Design the link between a syringe plunger and the boom that it lifts, on a crane kit for schools. Datum: the plunger's axis where it crosses the rocking axis.

The boom's two side plates are 3 mm thick, centred 20 mm either side, with round 7.6 mm holes on the rocking axis. They go on last, from the sides.

The plunger's neck is a cross of four ribs, 7 mm over the ribs and each 1 mm thick. It is 11.8 mm long, between a ribbed shoulder 11.6 mm across below and a 16 mm thumb pad above. Neither end passes through a neck-sized hole. A separate 3 mm disc above this piece takes the pull.

The shoulder pushes up with 15 N at worst, and the link rocks by 36°. It is fitted by hand without glue. We build 10,000 cranes a year, with one in each.

With a pad at one end and a shoulder at the other, the neck can only enter from the side. A plain open slot would let it out again, so I use a keyhole.

Its throat is 5.9 mm wide. The neck measures about 5.6 mm across the diagonal of its ribs and passes. After an eighth of a turn it presents 7 mm and is locked. The round seat is 6.9 mm, a light grip on the ribs.

The piece is 3 mm plywood, laser-cut: a 25 mm disc with arms 9.5 mm wide. Flat tabs, 6.5 mm wide, turn on their corners in the boom's holes. The arms stop 0.5 mm short of each plate to keep the plunger central.

Beside the seat 9 mm of wood carries the bending: 7.5 N × 20 mm / 13.6 mm³ is 11 MPa at most.

The part in CadQuery (millimetres):

```python
"""Plunger rocker. The shoulders of the plunger's ribs push under it.

The origin lies on its underside, PLY / 2 below the rocking axis, which runs along X.
"""

import cadquery as cq

PLY = 3  # set to the measured thickness of each batch: the lengths of arms and tabs follow it
LEAD_IN, LEAD_LENGTH = 0.6, 1.8  # at the mouth of a notch or keyhole
SIDE_PLAY = 0.5  # between each boom plate and the crane's upright just outside it
UPRIGHT_X = 23.5
BOOM_X = UPRIGHT_X - PLY - SIDE_PLAY
JOURNAL = 6.5
JOURNAL_PROUD = 5
JOURNAL_CHAMFER = 0.4
ROCKER_DISC = 25
PLUNGER_ARM = 9.5
ROCKER_END_PLAY = 0.5
KEYHOLE_THROAT = 5.9  # passes the plunger's neck only across its diagonal
KEYHOLE_GRIP = 0.1  # on the edges of three of the neck's ribs: the fourth stands in the throat
NECK_SPAN = 7


def keyhole():
    """A tight seat for the plunger's neck, open to +X."""
    half, rim = KEYHOLE_THROAT / 2, ROCKER_DISC / 2
    flare = rim - LEAD_LENGTH
    throat = (
        cq.Workplane("XY")
        .polyline([(0, -half), (flare, -half), (rim, -half - LEAD_IN), (rim, half + LEAD_IN), (flare, half), (0, half)])
        .close()
        .extrude(PLY)
    )
    return throat.union(cq.Workplane("XY").circle((NECK_SPAN - KEYHOLE_GRIP) / 2).extrude(PLY))


def rocker_blank(plate_x, arm):
    """A disc with two arms, whose journals pass through the plates at +-plate_x."""
    journals = (
        cq.Workplane("XY")
        .rect(2 * (plate_x + JOURNAL_PROUD) + PLY, JOURNAL)
        .extrude(PLY)
        .edges("|Z")
        .chamfer(JOURNAL_CHAMFER)
    )
    arms = cq.Workplane("XY").rect(2 * (plate_x - ROCKER_END_PLAY) - PLY, arm).extrude(PLY)
    disc = cq.Workplane("XY").circle(ROCKER_DISC / 2).extrude(PLY)
    return journals.union(arms).union(disc)


blank, seat = rocker_blank(BOOM_X, PLUNGER_ARM), keyhole()
result = blank.cut(seat.rotate((0, 0, 0), (0, 0, 1), 90))  # opens to the rear
```
